Under a robot's turntable a loose 4.4 kg steel block slides along an arc between two end buffers, and this part carries its weight and turns with the turntable. Taking the turntable's axis and the block's flat underside as datum, the part hangs from two machined faces at level 0, which begin 65° to either side of the middle and each have two M8 threads, 14 mm deep, at 68° and radii of 272 and 296 mm; the block's centre of mass runs at a radius of 295 mm, up to 44° each way, and may sink 1 mm at most. A crash force of 70 kN passes level through the block, above this part, while a fixed rib sweeps by outside a radius of 316 mm and a reducer fills the space inside 243 mm; the space is closed and greased, and 400 parts are needed a year.

The part only carries 44 N, but it must follow the block's arc between two distant faces. A flat curved strip does that in one piece. I laser-cut it from 10 mm S235 plate, which needs no tooling, and zinc-plate it.

It spans radii of 260 to 308 mm. The outer edge clears the rib by 8 mm and lies 13 mm beyond the block's centre of mass, so the block doesn't tip off. The inner edge clears the reducer by 17 mm.

Taken as a straight strip 674 mm long, resting on its ends, it sees 44 × 674 / 4 = 7,400 N mm. Over 48 × 10² / 6 = 800 mm³ that is 9 MPa. It sags about 0.3 mm under the block and 0.1 under itself, within the 1 mm.

The middle hangs 178 mm out from the line between the ends, so both ends are clamped, each through two 9 mm holes. The round ends leave 7.5 mm of metal outside each hole.

The part in build123d (millimetres):

```python
"""Stop rail. Z is the turntable's axis; the block slides on the face at z = 10, which is the brief's level 0, and the middle of the arc is toward -Y."""

import math
from build123d import *

CLEAR = {3: 3.4, 4: 4.5, 5: 5.5, 6: 6.6, 8: 9, 10: 11, 12: 13.5, 16: 17.5}


def circle(d, count, first=0, at=(0, 0), skip=()):
    """Points spaced evenly on a bolt circle."""
    turns = [math.radians(first + 360 * k / count) for k in range(count) if k not in skip]
    return [(at[0] + d / 2 * math.cos(t), at[1] + d / 2 * math.sin(t)) for t in turns]


def polar(r, angle, at=(0, 0)):
    return circle(2 * r, 1, angle, at)[0]


TRAIL_AT = 270
RAIL, RAIL_T, RAIL_TURN = (260, 308), 10, 68  # the block slides on this greased rail: radii, thickness, degrees from the middle to its screws
RAIL_SCREWS = [polar(r, TRAIL_AT + s * RAIL_TURN) for s in (1, -1) for r in (RAIL[0] + 12, RAIL[1] - 12)]

with BuildPart() as rail:
    with BuildSketch():
        SlotArc(Edge.make_three_point_arc(*(polar(sum(RAIL) / 2, TRAIL_AT + s * RAIL_TURN) for s in (-1, 0, 1))), RAIL[1] - RAIL[0])
        with Locations(RAIL_SCREWS):
            Circle(CLEAR[8] / 2, mode=Mode.SUBTRACT)
    extrude(amount=RAIL_T)

result = rail.part
```
